Where a landing leg's socket passes through the floor of a drone's belly cover, spray and rinsing water must be kept out of the electronics. The socket is an upright block of 42 x 32 mm with 5 mm corner radii, in a floor window 1 mm larger all round; because the leg leans, the block's outer face ends 4.5 mm above the floor's inner surface, and the hub plate lies 15 mm above that surface. The cover hangs under the hub plate and is lowered with it over the four fixed sockets, and 1,200 seals are needed a year.

A ring of soft closed-cell foam, cut from sheet and stuck to the floor, can follow the block's outline and forgive a formed cover's scatter. Die cutting suits a flat ring of one thickness.

The opening is 39 x 29 mm, 1.5 mm smaller than the block on every side. The ring's wall is 5.5 mm wide when free and 4 mm when fitted, a squeeze of 27%. Its outside, 50 x 40 mm, leaves 3 mm to stick to beyond the window. At the corner beside the cover's wall only 0.6 mm of that is flat: the rest climbs the 3.3 mm radius at the wall's foot, by 1 mm at the ring's rim, so the foam must be pressed down into the curve there.

Thickness follows from the leaning leg. The outer face starts only 4.5 mm above the floor, so a thin ring would miss it. At 8 mm the foam bears on the last 3.5 mm there, and still stays 7 mm below the hub plate.

CAD program (FreeCAD, mm):

```python
"""Leg seal. Sticks on the belly cover's floor, at z = 0, and hugs a leg socket."""

import FreeCAD as App
import Part
from FreeCAD import Vector

SEAL_WIDE = 4
SEAL_T = 8
SEAL_SQUEEZE = 1.5
SOCKET_IN, SOCKET_OUT, SOCKET_WIDE, SOCKET_CORNER = -19, 23, 32, 5


def socket_block(play=0):
    block = Part.makeBox(
        SOCKET_OUT - SOCKET_IN + 2 * play,
        SOCKET_WIDE + 2 * play,
        SEAL_T,
        Vector(SOCKET_IN - play, -SOCKET_WIDE / 2 - play, 0),
    )
    upright = [e for e in block.Edges if e.BoundBox.ZLength > SEAL_T / 2]
    return block.makeFillet(SOCKET_CORNER + play, upright)


seal = socket_block(SEAL_WIDE).cut(socket_block(-SEAL_SQUEEZE))

result = seal
Part.show(result)
```
